- Joins a hand ring to a slurry pump, so that two people can take the pump off its deck.
- Datum: the pump's upright axis, on the top face of its round flange (radius 82 mm).
- Two of the flange's M10 screws are available, 66 mm from the axis and 30° either side of the ring's direction.
- Above the flange the housing has a radius of 50 mm.
- The ring is 10 mm steel bar bent to 55 mm mean radius. It lies flat, with its centre 172 mm from the axis.
- The pump weighs an estimated 50 kg. Allow all of it, 500 N, upward at the ring's far side.
- It stays on the pump under water.
- 30 needed yearly.

The ring lies beyond the flange, and two existing screws can hold whatever carries it. A flat plate under their heads does this without any new holes in the pump. It is laser-cut from 6 mm S235, to which the steel ring can be welded. Bare S235 rusts under water, so plate and ring are painted once they are welded.

The load acts at the ring's far side, 227 mm from the axis. An upward pull bends the plate at the line of its screws, 57 mm from the axis, so the lever is 170 mm and the moment 500 × 0.17 = 85 N m. The plate is 104 mm wide there, less two holes, with a section modulus of 492 mm³: 173 MPa, below the 235 at which S235 yields.

From that width it narrows to 64 mm at the tip, 139 mm from the axis. The near side of the ring lies on the tip and is welded there. The inner edge is cut to a 52 mm radius and clears the housing by 2 mm. Two 11 mm holes take the screws, which are 5 mm longer than those beside them. The outer corners are rounded for hands.

CAD program (CadQuery, mm):

```python
"""Ring tab."""

from math import cos, radians, sin
import cadquery as cq

CLEAR = {3: 3.2, 4: 4.5, 6: 6.6, 8: 9, 10: 11, 12: 13.5, 20: 21, 26: 27, 30: 31}
HOUSING_BOLT_R = 66
HOUSING_BOLTS = [(HOUSING_BOLT_R * cos(radians(a)), HOUSING_BOLT_R * sin(radians(a))) for a in range(0, 360, 60)]
RING_R = 55
RING_Y = -172
TAB_T = 6

tab = (
    cq.Workplane("XY")
    .polyline([(-52, -38), (-52, -76), (-32, RING_Y + RING_R - 22), (32, RING_Y + RING_R - 22), (52, -76), (52, -38)])
    .close()
    .extrude(TAB_T)
    .edges("|Z exc (>Y or <Y)").fillet(10)
    .edges("|Z and >Y").fillet(6)
    .edges("|Z and <Y").fillet(8)
    .cut(cq.Workplane("XY").circle(52).extrude(TAB_T))
    .cut(cq.Workplane("XY").pushPoints(HOUSING_BOLTS[4:]).circle(CLEAR[10] / 2).extrude(TAB_T))
)

result = tab
```
